Behind a lifter's mast, an upright on each side bends forward at a knee to support the mast's head. This part is the leaning piece between knee and head.

- It leans 35° from vertical.
- At the knee it continues a vertical 25.4 mm square tube, with the same centre plane.
- At the head it meets the flat side of a 25.4 mm square stub, turned square to the lean.
- From the knee's centre to the stub's centre is 375 mm.
- Both neighbours are steel.
- The estimated worst bending, with the rotation stalled at full height, is 390 N m at the upper end.
- Two are needed per machine, 240 a year, for use indoors.

At 390 N m the upper weld governs. A 25.4 mm square tube with a 3 mm wall has a section modulus of about 1,650 mm³, which gives 236 MPa. That would reach the yield of S235, so the tube is structural steel S355. The load is an estimate, and the stress should be measured on the first machine.

Keeping the upright's 25.4 mm outside size lets the walls meet all round at the knee. The 35° change of direction is shared equally: the lower end is sawn at 17.5° from square, so both tubes present the same outline to the weld.

The upper end is square and lies flat on the stub. Half the stub's thickness comes off the centre distance, which leaves 362.3 mm along the axis. With two saw cuts and no bend, the part needs no bending tool and keeps its full wall at the knee.

CAD program (OpenSCAD, mm):

```openscad
// Brace slant. z = 0 is its square upper end, on the stub; z runs down the lean to the knee.

$fn = 96;

BRACE = 25.4;
BRACE_LEAN = 35;
BRACE_SLANT = 375;
// wall and outer corner radius; the upright is cut from the same structural tube
BRACE_WALL = 3;
BRACE_R = 4;

eps = 0.01;

length = BRACE_SLANT - BRACE / 2;

module rounded_rectangle(w, h, radius) {
    offset(r = radius)
        square([w - 2 * radius, h - 2 * radius], center = true);
}

module box_tube(w, h, wall, radius, length) {
    difference() {
        linear_extrude(height = length)
            rounded_rectangle(w, h, radius);
        translate([0, 0, -eps])
            linear_extrude(height = length + 2 * eps)
                rounded_rectangle(w - 2 * wall, h - 2 * wall, radius - wall);
    }
}

difference() {
    box_tube(BRACE, BRACE, BRACE_WALL, BRACE_R, length + BRACE);
    // mitre at the knee, half the lean
    translate([0, 0, length])
        rotate([0, -BRACE_LEAN / 2, 0])
            translate([-BRACE, -BRACE, 0])
                cube(2 * BRACE);
}
```
